- Closes the service port of a cart drive that gets hosed down (IP66), and is opened by hand now and then.
- The port's window is 11.5 x 9.2 mm with 1.5 mm corners, in a plastic wall 3.2 mm thick. Its centre is the datum.
- The USB socket's mouth lies 4 mm behind the wall's outer face.
- Seen from outside, a 2.4 mm hole passes the same wall 14 mm to the right and 2.5 mm lower. It is there so that the bung can't get lost.
- A cover stands 10 mm to the left, a metal plate 7 mm above.
- -20 to 60 °C, gloved fingers.
- 2,000 a year.

It must seal, bend and stay attached, so plug, strap and stem are one piece of silicone, pressed in a mould parted under the head.

The plug is 0.3 mm larger than the window on every side and tapers 3° inward, so it is squeezed along its whole depth and tightest under the head. It is 2.8 mm deep and stops 1.2 mm before the USB socket. The head, 13.9 x 11.2 mm and 1.5 mm thick, covers the window's edge and stays clear of cover and plate. A tab 8 mm wide and 9 mm long gives a glove something to grip.

A strap 2.6 mm wide and 1 mm thick leads to the stem. The stem's neck is 2.9 mm in the 2.4 mm hole, so it fills it, and a 3.8 mm barb snaps out behind the wall. Pushed from outside, soft silicone swells instead of passing, and the barb is 1.4 mm thicker than the hole. So the barb's tip has a tail 15 mm long, 2 mm thick and tapering to 1.8 mm to leave the mould. It goes through the hole first, and the stem, wetted with alcohol, is pulled in by it from inside. This is done before the circuit board goes in, which would cover the tail; the tail is then cut off. Friction alone holds the plug, so the seal against a jet has to be tested.

The model, in build123d:

```python
"""USB bung. Seen from outside the wall, x runs to the left, z up and y toward the viewer; the window's centre, on the wall's outer face, is at (-46, 187, 84.5)."""

import math
from build123d import *

TAIL_Y = 187.0
TRAY_WALL = 3.2
DRIVE_BOARD_Z = 85.9
PORTS = {"options": (23.5, 18.6, 7.4), "command": (3.4, 15.6, 7.4), "charge": (-12.2, 9.6, 7.4), "stop": (-26.4, 12.6, 7.4), "usb": (-46.0, 7.6, 2.8)}  # x on the board's rear edge, width, height
USB_WINDOW = (11.5, 9.2)
BUNG_HEAD, BUNG_TAB, TETHER, TETHER_HOLE = 1.5, (8.0, 2.0, 9.0), (-60.0, 82.0), 2.4  # its pull tab; x and z of the stem that keeps it
PULL_D, PULL_L = 2.0, 15.0  # a tail on the barb pulls the stem in from inside, and is then cut off


def trace(corners, closed=True):
    """Lines and arcs (start, end, centre or None) through corners (a, b) or (a, b, radius)."""
    stops = []
    for i, corner in enumerate(corners):
        here = Vector(*corner[:2])
        if len(corner) == 2 or not closed and i in (0, len(corners) - 1):
            stops.append((here, here, None))
            continue
        back, on = ((Vector(*corners[k % len(corners)][:2]) - here).normalized() for k in (i - 1, i + 1))
        half = math.radians(back.get_angle(on)) / 2
        leg = corner[2] / math.tan(half)
        stops.append((here + back * leg, here + on * leg, here + (back + on).normalized() * (corner[2] / math.sin(half))))
    path = []
    for i, stop in enumerate(stops):
        if stop[2] is not None:
            path.append(stop)
        if closed or i + 1 < len(stops):
            path.append((stop[1], stops[(i + 1) % len(stops)][0], None))
    return path


def outline(corners, plane=Plane.XY):
    """A closed sketch through corners, rounded where they name a radius."""
    with BuildSketch(plane) as sketch:
        with BuildLine():
            for start, end, centre in trace(corners):
                if centre is None:
                    Line(start, end)
                else:
                    ThreePointArc(start, centre + (start + end - centre * 2).normalized() * (start - centre).length, end)
        make_face()
    return sketch.sketch


def section(corners):
    """Half of a round piece's section, as (radius, z)."""
    return outline(corners, Plane.XZ)


def across(y):
    """The plane square to the y axis at y, with x to the right and z up as seen from inside the wall."""
    return Plane.XZ.offset(-y)


def box_corners(x, y, radius):
    return [(x[0], y[0], radius), (x[1], y[0], radius), (x[1], y[1], radius), (x[0], y[1], radius)]


def prism_y(corners, y0, y1, draft=0.0):
    """A shape across the unit drawn from y0 to y1; a positive draft narrows it on the way."""
    with BuildPart() as part:
        sketch = outline(corners, across(y0))
        extrude(sketch, abs(y1 - y0), dir=(0, math.copysign(1, y1 - y0), 0), taper=draft)
    return part.part


def usb_window(margin=0.0):
    (x, _, height), w, h = PORTS["usb"], USB_WINDOW[0] / 2 + margin, USB_WINDOW[1] / 2 + margin
    z = DRIVE_BOARD_Z - height / 2
    return box_corners((x - w, x + w), (z - h, z + h), 1.5 + margin)


def round_part(corners):
    with BuildPart() as part:
        revolve(section(corners), Axis.Z)
    return part.part


# Shuts the service socket's window; a tab to pull it by, and a strap to the stem that keeps it
(left, low, _), _, (right, high, _), _ = usb_window()
(x, z), (width, thick, length), r, back = TETHER, BUNG_TAB, TETHER_HOLE / 2, TAIL_Y - TRAY_WALL - 0.3
mid = ((left + right) / 2, (low + high) / 2)
with BuildPart() as part:
    add(prism_y(usb_window(0.3), TAIL_Y, TAIL_Y - 2.8, 3))
    add(prism_y(box_corners((left - 1.2, right + 1.2), (low - 1, high + 1), 2), TAIL_Y, TAIL_Y + BUNG_HEAD, 3))
    add(prism_y(box_corners((mid[0] - width / 2, mid[0] + width / 2), (mid[1] - thick / 2, mid[1] + thick / 2), 0.6), TAIL_Y + BUNG_HEAD, TAIL_Y + BUNG_HEAD + length, 1))
    add(prism_y(box_corners((x, left), (z - 1.3, z + 1.3), 0.3), TAIL_Y, TAIL_Y + 1, 3))
    stem = round_part([(0, back - 2.2 - PULL_L), (PULL_D / 2 - 0.1, back - 2.2 - PULL_L), (PULL_D / 2, back - 2.2), (r + 0.7, back - 0.3), (r + 0.7, back), (r + 0.25, back), (r + 0.25, TAIL_Y), (r + 1.4, TAIL_Y), (r + 1.3, TAIL_Y + BUNG_HEAD), (0, TAIL_Y + BUNG_HEAD)])
    add(stem.rotate(Axis.X, -90).translate((x, 0, z)))

result = part.part
```
